When the robot's deck is off for a battery change, hands come near live bus bars at up to 51 V. We need a guard over them that stays on during that work, comes off for a fuse, and lets people see the fuses. 20 a year.

x runs from the robot's centre toward the charging face, y across, z up from the ground.
- The bars' insulating carrier has ribs ending at z = 119 and two M4 threads at x = 180, y = ±45. The tallest live screw ends near z = 114, and the sleeved barrels of the battery lugs near z = 118.
- Cable lugs reach to x = 130 within y = ±62, to (152, ±74), to (176, ±93), to (195, 96) and to (229, -89).
- The deck's underside is at z = 133.
- A sheet-metal wheel well stands on each side, up to the deck. Its flat back runs at 45° from (200, ±104) to (104, ±200).
- An upright bracket stands at x = 237 to 240 within y = ±55, up to z = 121. Above that only a tab, 22 mm wide, reaches inward to x = 221 at z = 130.

The guard must insulate, stay clear and survive a dropped tool, so it is a 2 mm polycarbonate sheet, milled to its outline, as a laser would char the edge. It lies flat on the carrier's ribs at z = 119, about 5 mm above the tallest live screw, 1 mm above the battery lugs' sleeves and 12 mm below the deck.

The lugs set the outline. The inner edge lies at x = 127, 3 mm past the lug ends there, and slanted lobes reach out to y = ±112 over the battery lugs, 1.5 mm short of the wheel wells. One symmetrical outline covers both sides.

Toward the charging face the middle of the edge stays at x = 229, 8 mm short of the bracket, and slants out to x = 243 past the bracket's corners. The edge reaches 8 mm in under the bracket's tab, so the cover comes off in three moves: up 3 mm, 10 mm inward, then out.

At the bracket's corners the gap is only 0.7 mm, and the play in the screw holes of cover, carrier and bracket can use that up. Before the sheet is cut, the cover's points (229, ±48) and (243, ±62) must move to (229, ±50) and (243, ±64). That makes the gap 2.1 mm, and the bars stay covered.

Two 4.5 mm holes take M4 screws, so the cover stays on until someone means to remove it.

The part in build123d (millimetres):

```python
"""Power cover. It reaches past the barrel of every lug, and stays on when the deck is off and the packs are changed.
Its underside is z = 0 here, and lies 119 above the ground in the robot."""

from build123d import *

CLEAR = {3: 3.4, 4: 4.5, 5: 5.5}
TABLE_FROM = 138
COVER_T = 2
TABLE_OUTLINE = [(229, 48), (243, 62), (203.5, 101.5), (172, 70), (TABLE_FROM, 70)]
COVER_OUTLINE = TABLE_OUTLINE[:2] + [(243, 86), (233, 96), (206, 96), (189, 113), (154, 78), (127, 78)]
COVER_SCREWS = [(180, -45), (180, 45)]


def mirrored(half):
    """An outline from its half at +y."""
    return half + [(x, -y) for x, y in reversed(half)]


def rounded_outline(half):
    with BuildSketch() as outline:
        Polygon(*mirrored(half), align=None)
        fillet(outline.vertices(), 2)
    return outline.sketch


with BuildPart() as cover:
    with BuildSketch():
        add(rounded_outline(COVER_OUTLINE))
        with Locations(*COVER_SCREWS):
            Circle(CLEAR[4] / 2, mode=Mode.SUBTRACT)
    extrude(amount=COVER_T, dir=(0, 0, 1))

result = cover.part
```
